- Role: the conducting cage of a two-pole induction motor, 50 Hz, in an actuator that starts often.
- Rotor core: laminated steel, 41.4 mm across and 55 mm long. It has 14 closed round slots, 4.4 mm in diameter, centred 17.5 mm from the axis and twisted by 20° from end to end. Its outside is ground after the cage is in.
- Speed: the rod must make 20 mm/s under load, so the motor may not fall below 20 / 4 x 60 x 6.94 = 2,080 rpm.
- Torque: 0.42 Nm rated, and about 0.40 Nm to start under load.
- Room at each end of the core: 21 mm long, between a 22 mm shaft and winding heads 45 mm inside.
- Temperature: up to 130 °C at the windings.
- Needed: 6,000 a year.

Bars in closed, twisted slots can't be pushed in, so the cage is die-cast straight through the core. Bars and both end rings form in one shot, with no joints to resist current.

A380 conducts worse than pure aluminium. The rotor then slips more, but a cage with more resistance also pulls harder from standstill, which suits frequent loaded starts. I expect about 2,480 rpm at 0.42 Nm, to be tested; the limit is 2,080.

The end rings are sized from the current. With 14 bars and two poles, a ring carries 1 / (2 sin(180° / 14)) = 2.25 times a bar's current. A bar has 15.2 mm². The ring, 6 mm high and 6.4 mm wide at the core, has 35.4 mm², or 2.33 times as much, so it runs no hotter than the bars.

The rings are 40.8 mm outside, 0.3 mm a side below the core, so the grinding wheel meets only steel. Bore and outside taper by 0.5 mm a side to leave the die.

The part in build123d (millimetres):

```python
"""Rotor cage."""

from build123d import *

CORE_L = 55
ROTOR_D = 41.4
BARS = 14
BAR_D = 4.4
BAR_R = 17.5
SKEW = 20
END_RING = 6
FLIP = Rot(X=180)


def half_section(outside, inside=()):
    """The face that revolves into a turned piece; both outlines run upward."""
    foot = [] if inside and inside[0][1] == outside[0][1] else [(0, outside[0][1])]
    head = [] if inside and inside[-1][1] == outside[-1][1] else [(0, outside[-1][1])]
    return ring_section([*foot, *outside, *head, *inside[::-1]])


def ring_section(points):
    with BuildSketch(Plane.XZ) as sketch:
        Polygon(*[(d / 2, z) for d, z in points], align=None)
    return sketch.sketch


def turned(outside, inside=()):
    with BuildPart() as piece:
        revolve(half_section(outside, inside), Axis.Z)
    return piece.part


def rotor_bars():
    bar = Face(Wire.make_circle(BAR_D / 2, Plane((BAR_R, 0, 0))))
    skewed = Solid.extrude_linear_with_rotation(bar, (0, 0, 0), (0, 0, CORE_L), SKEW)
    return [Rot(Z=360 * k / BARS) * skewed for k in range(BARS)]


def end_rings():
    end = turned([(ROTOR_D - 0.6, 0), (ROTOR_D - 1.6, END_RING)], [(28, 0), (29, END_RING)])
    return [FLIP * end, Pos(Z=CORE_L) * end]


with BuildPart() as cage:
    add(end_rings())
    add(rotor_bars())

result = cage.part
```
